This cross member carries two swinging wheel arms of a small robot; 4,500 are needed a year. Measured from its centre and top face, the arms pivot 30 mm either side and 31 mm down, on 5 mm sleeves with flanges 70.8 mm apart and 0.4 mm play each. The arms' barrels are 64.6 mm long, screw heads on them reach 27.8 mm above the pivots, and each 31.5 mm thick stem swings 25° upward. Neighbouring boxes join its front and rear 31 mm down, with an M4 bolt at the centre and 4 mm pins 20 mm either side, which reach on inside as the arms' stops, and are tied on top by M3 screws 25 mm fore and aft of the centre, in self-clinching nuts pressed into the top from below. M3 deck posts may stand 25 mm fore and aft and 50 mm out. Each pivot and tie carries up to 130 N, outdoors in dry weather. Modules use 4 mm holes.

Two walls joined by a top make an inverted U, which folds from one sheet. I use 2 mm aluminium 5052-H32, punched, bent and anodised; 4,500 a year would hardly repay a press die. A pivot presses on its hole with 130 / (5 × 2) = 13 MPa, so the wall needs no bush.

The walls are 70 mm apart outside, for the sleeves' play, and 66 mm inside, which leaves 0.7 mm at each end of a barrel. The web's underside is 29 mm above the pivots, 1.2 mm clear of the screw heads.

At full rise a stem's top would reach about 31 mm above the pivot at the web's outer edge, and hit it. The web is therefore notched 40 mm wide from 35 mm outward. The four tabs that remain can carry posts.

The channel is 120 mm across and 41 mm high, which leaves 7.4 mm of metal under each 5.2 mm pivot hole. Rows of 4 mm holes take modules. An M3 clinch nut's shank measures up to 4.22 mm, 0.02 mm more than the walls' 4.2 mm joint holes. The top's two holes for these nuts are therefore punched 4.25 mm, +0.08 / -0, and the nuts pressed in after anodising.

CAD program (CadQuery, mm):

```python
"""Axle channel."""

import cadquery as cq

SHEET = 2
BEND_R = 2  # inside
GRID = 10
GRID_HOLE = 4
CORNER_R = 10
FRAME_W = 120
CHANNEL_L = 70
CHANNEL_H = 41
WALL_ROWS = (11, 21, 31)  # below the top, in channels and boxes alike
CHANNEL_COLUMNS = (-52, -40, -20, 0, 20, 40, 52)
WEB_HOLES = (6, 7)
NOTCH_W = 40  # room for the rising arm
NOTCH_Y = 35
NOTCH_R = 1
TAB_R = 5
TAB_X = 25
TAB_HOLES_Y = (40, 50)
PIVOT_Y = 30
PIVOT_DROP = WALL_ROWS[-1]
PIVOT_HOLE = 5.2
STOP_Y = 20  # two pins locate each frame joint, and reach on into the arms' caps as their stops
JOINT_COLUMNS = (-STOP_Y, 0, STOP_Y)  # pin, bolt and pin, in the lowest row
JOINT_HOLE = 4.2
CLINCH_HOLE = 4.25  # +0.08 / -0, for the shank of an M3 self-clinching nut
BEND_OUT = BEND_R + SHEET
BOTH = (-1, 1)


def folded_blank(length, height):
    """An inverted U across the frame, its top at z = 0, with the free corners rounded."""
    inside = (
        cq.Workplane("XY", origin=(0, 0, -height))
        .box(length - 2 * SHEET, FRAME_W, height - SHEET, centered=(True, True, False))
        .edges("|Y and >Z")
        .fillet(BEND_R)
    )
    return (
        cq.Workplane("XY", origin=(0, 0, -height))
        .box(length, FRAME_W, height, centered=(True, True, False))
        .edges("|Y and >Z")
        .fillet(BEND_OUT)
        .cut(inside)
        .edges("|X and <Z")
        .fillet(CORNER_R)
    )


def wall_holes(columns):
    """The holes of a wall that takes a frame joint, each as across, below the top and diameter."""
    return [(y, row, JOINT_HOLE if row == PIVOT_DROP and y in JOINT_COLUMNS else GRID_HOLE) for y in columns for row in WALL_ROWS]


CHANNEL_WALL_HOLES = wall_holes(CHANNEL_COLUMNS) + [(j * PIVOT_Y, PIVOT_DROP, PIVOT_HOLE) for j in BOTH]

notches = (
    cq.Workplane("XY")
    .pushPoints([(0, FRAME_W / 2), (0, -FRAME_W / 2)])
    .rect(NOTCH_W, FRAME_W - 2 * NOTCH_Y)
    .extrude(-SHEET)
    .edges("|Z")
    .fillet(NOTCH_R)
)
channel = (
    folded_blank(CHANNEL_L, CHANNEL_H)
    .cut(notches)
    .edges("|Z")
    .filter(lambda e: abs(e.Center().y) > FRAME_W / 2 - 0.1 and abs(e.Center().x) < NOTCH_W / 2 + 0.1)
    .fillet(TAB_R)
)

channel = (
    channel
    .cut(cq.Workplane("XY").rarray(GRID, GRID, *WEB_HOLES).circle(GRID_HOLE / 2).extrude(-SHEET))
    .cut(
        cq.Workplane("XY")
        .pushPoints([(i * TAB_X, j * y) for i in BOTH for j in BOTH for y in TAB_HOLES_Y])
        .circle(GRID_HOLE / 2)
        .extrude(-SHEET)
    )
    .cut(cq.Workplane("XY").pushPoints([(i * TAB_X, 0) for i in BOTH]).circle(CLINCH_HOLE / 2).extrude(-SHEET))
)

for diameter in (GRID_HOLE, JOINT_HOLE, PIVOT_HOLE):
    channel = channel.cut(
        cq.Workplane("YZ")
        .pushPoints([(y, -row) for y, row, d in CHANNEL_WALL_HOLES if d == diameter])
        .circle(diameter / 2)
        .extrude(CHANNEL_L / 2, both=True)
    )

result = channel
```
